Twenty-six magnets, each 11.5 mm along the rail, 16 mm across and 5 mm high, must be placed at a pitch of 13.5 mm while they are glued to a steel rail, north and south up in turn, and this part does the placing. The rail is 356 mm long with a flat top 19 mm wide, into which a central bed 16.2 mm wide and 1.3 mm deep is cut for the magnets. A cover lies on the magnets 3.7 mm above the rail's top, with its flanges 18.9 mm apart near the rail. The part stays in place, must not short-circuit the magnets' field, and is needed 400 times a year.

Neighbouring magnets with opposite poles up attract each other, so something solid has to stand between them until the glue holds. I cut a ladder from 0.5 mm stainless 304, which is non-magnetic, and lay it on the rail's top.

Its windows are 11.65 x 16.2 mm. That is 0.15 mm more than a magnet's length, so no magnet can sit more than 0.075 mm off its pitch. Bars of 1.85 mm remain between the windows and strips of 1.15 mm along the sides. At 18.5 mm the ladder rests on the rail at both sides of the bed and fits between the cover's flanges. It is 355.6 mm long, 0.2 mm short of the rail at each end, so it never holds an end plate off. The laser cuts the windows first, while the sheet is still held all round.

The model, in CadQuery:

```python
"""Magnet grid. A ladder of non-magnetic sheet that lies on the rail, under the cover, with a magnet in each window."""

import cadquery as cq

LENGTH = 137
STROKE, OVERRUN = 200, 1.5  # at each end the rail can run on so far before a buffer is touched
BUFFER_H = 8
RAIL_L = LENGTH + 2 * (BUFFER_H + OVERRUN) + STROKE
RECESS_PLAY = 0.2
POLE_PITCH, POLES = 13.5, 26  # north and south up in turn
MAGNET_L = 11.5
MAGNET_W = 16
MAGNET_XS = [(k - (POLES - 1) / 2) * POLE_PITCH for k in range(POLES)]
GRID_W, GRID_T, GRID_PLAY = 18.5, 0.5, 0.15  # its windows set the magnets' pitch
COVER_L = RAIL_L - 0.4


grid = (
    cq.Workplane("XY")
    .rect(COVER_L, GRID_W)
    .pushPoints([(x, 0) for x in MAGNET_XS])
    .rect(MAGNET_L + GRID_PLAY, MAGNET_W + RECESS_PLAY)
    .extrude(GRID_T)
)

result = grid
```
